A robot's wrist has a gear train on one cheek and a belt drive on the other. One cover should fit both, 600 a year, without steel dies.

Datum: the tilt axis, on the cheek's face. The face ends in a 52 mm radius in front, is 104 mm wide to 30 mm back, narrows to 86 mm by 95 mm back, and ends 212 mm back with corners of 37 mm radius. M4 threads, 8 mm deep, lie at 33 mm ahead and 33 either side; 42 back, 44 either side; 137 back, 37 either side; and 206 back on the centreline. A 1.5 mm gasket, squeezed to 1.2 mm, goes between.

Gears 57 mm across stand in a row from the axis to 165 mm back, 19 mm high, their pins 21 mm. On the axis a hub rises 26 mm, and a 79 mm reducer flange lies at its foot. Pulleys reach 24 mm on the axis and 22.5 mm further back. A belt roller 24 mm across, also 22.5 mm high, stands 58 mm back and 22 mm to one side. Leave 5 mm over gears and pins, 3 mm over pulleys. The gear side is filled with grease after closing. Overspray outside.

Cheek and screw pattern are symmetrical about the centreline, so one shape fits either side and one pattern serves all 600. It is sand cast in A356, because weight at the wrist loads every axis behind it.

The cover is a tray 30 mm high with a 5 mm roof. With the gasket that gives 26 mm inside, 5 mm over the gear pins. Only the hub and the pulley on the tilt axis need more, so a low boss there rises to 35 mm and the rest stays slim. Round the axis the rim is relieved to 82.5 mm for the reducer's flange.

The rim is about 10.5 mm wide, like the side walls, and faced for the gasket. The seven screws sit in niches open to the outside, 12 mm above the rim, so an M4 × 20 reaches 6.8 mm into its thread. A small boss 137.5 mm back is tapped M10 × 1 for the grease plug.

The part in CadQuery (millimetres):

```python
"""Wrist cover. The origin lies on the tilt axis, on the rim's face: 1.2 mm out from the cheek, for the gasket. x runs ahead, z away from the cheek."""

import math
import cadquery as cq

DRAFT = 1.5
STOCK = 3  # on cast faces that are machined
CLEARANCE = {3: 3.4, 4: 4.5, 5: 5.5, 6: 6.6, 8: 9, 10: 11, 12: 13.5, 16: 18}
COUNTERBORE = {4: 8, 5: 10, 6: 11, 8: 15, 10: 18, 12: 20, 16: 34}
PLUG_THREAD = 10


def polar(r, angle):
    return r * math.cos(math.radians(angle)), r * math.sin(math.radians(angle))


def circle_of(d, count, first=0):
    return [polar(d / 2, first + 360 * k / count) for k in range(count)]


def turns(corners):
    """Each corner (x, y, radius) as (way in, middle of its arc, way out)."""
    out = []
    for before, here, after in zip(corners[-1:] + corners[:-1], corners, corners[1:] + corners[:1]):
        p, r = cq.Vector(*here[:2]), here[2]
        a, b = ((cq.Vector(*q[:2]) - p).normalized() for q in (before, after))
        half = a.getAngle(b) / 2
        run = r / math.tan(half)
        out.append((p + a * run, p + (a + b).normalized() * (r / math.sin(half) - r), p + b * run))
    return out


def outline(corners, z):
    """A closed outline from its corners, at height z."""
    run = turns(corners)
    end = run[0][0]
    path = cq.Workplane("XY", origin=(0, 0, z)).moveTo(end.x, end.y)
    for a, middle, b in run:
        if (a - end).Length > 1e-6:
            path = path.lineTo(a.x, a.y)
        path = path.threePointArc((middle.x, middle.y), (b.x, b.y))
        end = b
    return path.close()


def stump(d, z0, z1, edge=2, draft=DRAFT):
    """A cast boss or scallop that narrows from z0 to its rounded end at z1."""
    end_r = d / 2 - abs(z1 - z0) * math.tan(math.radians(draft))
    return (
        cq.Workplane("XZ")
        .polyline([(0, z0), (d / 2, z0), (end_r, z1), (0, z1)])
        .close()
        .revolve(360, (0, 0, 0), (0, 1, 0))
        .faces(">Z" if z1 > z0 else "<Z")
        .edges()
        .fillet(edge)
    )


REDUCER_FLANGE = 79  # strain wave gear size 17, 50:1, with cross roller bearing
WALL = 5

WRIST_R, WRIST_WAIST, COVER_REAR = 52, 43, -212


def cheek_outline(inset=0):
    r, w, rear = WRIST_R - inset, WRIST_WAIST - inset, COVER_REAR + inset
    return [(r, -r, r), (r, r, r), (-30, r, 150), (-95, w, 150), (rear, w, 37 - inset), (rear, -w, 37 - inset), (-95, -w, 150), (-30, -r, 150)]


SIDE_SPOTS = [*circle_of(93, 8, 45)[::6], *((x, side * y) for x, y in ((-42, 44), (-137, 37)) for side in (1, -1)), (COVER_REAR + 6, 0)]
SIDE_HIGH, SIDE_BOSS, SIDE_BOSS_HIGH, SIDE_SEAT, SIDE_RIM = 30, 56, 35, 12, 11
SIDE_WAYS = (45, -45, 90, -90, 90, -90, 180)
SIDE_PLUG_SPOT = (-137.5, 0)


def wrist_cover_skin():
    tray = (
        outline(cheek_outline(), -STOCK)
        .extrude(SIDE_HIGH + STOCK, taper=2)
        .faces(">Z")
        .edges()
        .fillet(12)
    )
    # the fillet where the boss meets the tray
    skin = (
        tray.union(stump(SIDE_BOSS + 8, SIDE_HIGH - 4, SIDE_BOSS_HIGH, edge=4, draft=35))
        .edges(cq.selectors.BoxSelector((-30, -30, SIDE_HIGH - 1), (30, 30, SIDE_HIGH + 1), boundingbox=True))
        .fillet(6)
    )
    return skin.union(stump(26, SIDE_HIGH - 2, SIDE_HIGH + 4, 1, 20).translate((*SIDE_PLUG_SPOT, 0)))


def wrist_cover_room():
    room = (
        outline(cheek_outline(SIDE_RIM - 0.5), -STOCK)
        .extrude(SIDE_HIGH + STOCK - WALL, taper=DRAFT)
        .faces(">Z")
        .edges()
        .fillet(3)
        .union(stump(46, SIDE_HIGH - 8, SIDE_BOSS_HIGH - WALL, draft=20))
    )
    scallop = stump(COUNTERBORE[4] + 2 * WALL, SIDE_HIGH, -2 * STOCK)
    for x, y in SIDE_SPOTS:
        room = room.cut(scallop.translate((x, y, 0)))
    return room.union(stump(REDUCER_FLANGE + 3.5, -STOCK, 7, edge=1))


# the rim is machined to z = 0
cover = (
    wrist_cover_skin()
    .cut(wrist_cover_room())
    .cut(cq.Workplane("XY").rect(600, 200).extrude(-2 * STOCK))
)

# screw holes, with niches that are open to the side
for (x, y), way in zip(SIDE_SPOTS, SIDE_WAYS):
    dx, dy = polar(4, way)
    cover = cover.cut(
        cq.Workplane("XY", origin=(x + dx, y + dy, SIDE_SEAT))
        .slot2D(8 + COUNTERBORE[4], COUNTERBORE[4], way)
        .extrude(SIDE_HIGH - SIDE_SEAT)
    )
cover = cover.cut(cq.Workplane("XY").pushPoints(SIDE_SPOTS).circle(CLEARANCE[4] / 2).extrude(SIDE_SEAT))

# plug hole and its seat
result = (
    cover.copyWorkplane(cq.Workplane("XY", origin=(0, 0, SIDE_HIGH + 4)))
    .pushPoints([SIDE_PLUG_SPOT])
    .cboreHole(PLUG_THREAD, 16, 1.5, depth=WALL + 4)
)
```
